Body of a belt-driven linear axis, 850 mm long, that carries a moving table. Take heights from the tops of the four cross members it rests on, y from its front end and x from its centreline.

- Cross members: y 15, 285, 575, 835, with M4 threads at x ±49.
- Two size 15 guide rails, 630 long, centred on y 401 at x ±36, seats at height 19; M3 screws at 40 pitch. They must be parallel.
- Stepper motor hung from below at y 753: 38.1 pilot, M4 on a 47.14 square.
- Idler foot at height 5: M4 at x ±6, y 31.
- Home sensor at height 5: M3 at y 96 and 103, lead down at y 111.
- End blocks at height 19: M4 at x ±34, 6 from each end.

The table's wings pass over the sides at height 40.5. Load is 306 N down with up to 29 N·m of roll, and 280 N of belt pull at each pulley. Volume: 100 a year.

Two guides, a motor and an idler must share one straight base, so I use a single 6063-T6 extrusion: a channel 115 mm wide with a 5 mm floor. Its 3 mm sides end at height 39, which leaves 1.5 mm under the table's wings.

Under each guide stands a hollow rib with a 6 mm roof, enough for the M3 threads. An extruded face is not straight enough for guides. The seats are therefore milled, with a shoulder along the outer edge of each. Pushing both rails against shoulders cut in one set-up makes them parallel. The shoulders stop short at the ends, where the end blocks sit.

The floor lies flat on the cross members, so the motor bolts to its underside with its pilot in a 38.25 mm hole. 

The longest span is 290 mm. With I about 89,000 mm⁴, 306 N at its middle bends it 306 × 290³ / (48 × 70,000 × 89,000) = 0.025 mm. Twist from the roll is to be tested.

The model, in CadQuery:

```python
"""Y body. Here x runs to the rear from the brief's y 401, y runs against the brief's x, and z rises from the floor's top, at height 5."""

import cadquery as cq

BOTH = (-1, 1)
CLEAR = {3: 3.4, 4: 4.5, 5: 5.5, 6: 6.6, 8: 9}
BASE_L = 850
CROSS_YS = (15, 285, 575, 835)
TRAVEL, WEB_T = 500, 5
RIB_H = 14
RIB_TOP = 6
RIB_WALL = 3
SHOULDER_W, SHOULDER_H = 1.5, 2  # each rail is pushed against a shoulder that is milled with its seat
RAIL_W = 15
RAIL_L = 630
RAIL_PITCH = 40
MOTOR_S, IDLER_S = 352, -340
MOTOR_HOLES = [(a * 23.57, b * 23.57) for a in BOTH for b in BOTH]
PILOT_HOLE = 38.25
IDLER_SLOTS = [(-30, s * 6) for s in BOTH]
CLAMP_BACK = 0.5
FLAG_T = 1
FLAG_REACH = 43
FLAG_Y = CLAMP_BACK - FLAG_T / 2  # midway between the runs: their teeth pass the sensor by 1.5
SENSOR_S = -TRAVEL / 2 - FLAG_REACH + 4
SENSOR_SCREWS = (-9, -16)
SENSOR_LEAD = -1
Y_W = 115
Y_WALL = 3
Y_WALL_H = 34
Y_GAUGE = 36
Y_MID = 401
Y_BOLT_T = 49
Y_END_T = 12
Y_END_BOLT_T = 34


def rail_holes(length):
    count = length // RAIL_PITCH + 1
    return [(k - (count - 1) / 2) * RAIL_PITCH for k in range(count)]


def section():
    """The plane across the axis, at the body's front end."""
    return cq.Workplane("YZ", origin=(-Y_MID, 0, 0))


def rib(side):
    """A hollow rail seat with its shoulder, in a section across the axis."""
    inner, edge = Y_GAUGE - RAIL_W / 2, Y_GAUGE + RAIL_W / 2
    points = [
        (inner, 0),
        (inner, RIB_H),
        (edge, RIB_H),
        (edge, RIB_H + SHOULDER_H),
        (edge + SHOULDER_W, RIB_H + SHOULDER_H),
        (edge + SHOULDER_W, RIB_H - SHOULDER_H),
        (edge, RIB_H - SHOULDER_H),
        (edge, 0),
        (edge - RIB_WALL, 0),
        (edge - RIB_WALL, RIB_H - RIB_TOP),
        (inner + RIB_WALL, RIB_H - RIB_TOP),
        (inner + RIB_WALL, 0),
    ]
    return section().polyline([(side * y, z) for y, z in points]).close().extrude(BASE_L)


def bore(spots, z, d, depth):
    """Holes down from height z."""
    return cq.Workplane("XY", origin=(0, 0, z)).pushPoints(spots).circle(d / 2).extrude(-depth)


body = (
    section()
    .center(0, (Y_WALL_H - WEB_T) / 2)
    .rect(Y_W, Y_WALL_H + WEB_T)
    .extrude(BASE_L)
    .edges("|X")
    .fillet(1)
    .cut(section().center(0, Y_WALL_H / 2).rect(Y_W - 2 * Y_WALL, Y_WALL_H).extrude(BASE_L))
)
for s in BOTH:
    body = body.union(rib(s))
body = body.cut(section().pushPoints([(s * (Y_W / 2 - 0.35), 28) for s in BOTH]).rect(0.7, 2).extrude(BASE_L))

# the shoulders stop short of the end blocks
body = body.cut(
    cq.Workplane("XY", origin=(0, 0, RIB_H))
    .pushPoints([(-Y_MID, 0), (BASE_L - Y_MID, 0)])
    .rect(2 * (Y_END_T + 1), Y_W - 2 * Y_WALL)
    .extrude(SHOULDER_H)
)

rail_spots = [(x, s * Y_GAUGE) for s in BOTH for x in rail_holes(RAIL_L)]
idler_spots = [(IDLER_S + x, y) for x, y in IDLER_SLOTS]
sensor_spots = [(SENSOR_S + x, FLAG_Y) for x in SENSOR_SCREWS]
motor_spots = [(MOTOR_S + x, y) for x, y in MOTOR_HOLES]
body_bolts = [(y - Y_MID, s * Y_BOLT_T) for y in CROSS_YS for s in BOTH]
end_bolts = [
    (x, s * Y_END_BOLT_T)
    for x in (-Y_MID + Y_END_T / 2, BASE_L - Y_MID - Y_END_T / 2)
    for s in BOTH
]

body = (
    body.cut(bore(rail_spots, RIB_H, 3, RIB_TOP))
    .cut(bore(idler_spots, 0, 4, WEB_T))
    .cut(bore(sensor_spots, 0, 3, WEB_T))
    .cut(bore([(SENSOR_S + SENSOR_LEAD, FLAG_Y)], 0, 7, WEB_T))
    .cut(bore([(MOTOR_S, 0)], 0, PILOT_HOLE, WEB_T))
    .cut(bore(motor_spots + body_bolts, 0, CLEAR[4], WEB_T))
    .cut(bore(end_bolts, RIB_H, 4, RIB_TOP))
)

result = body
```
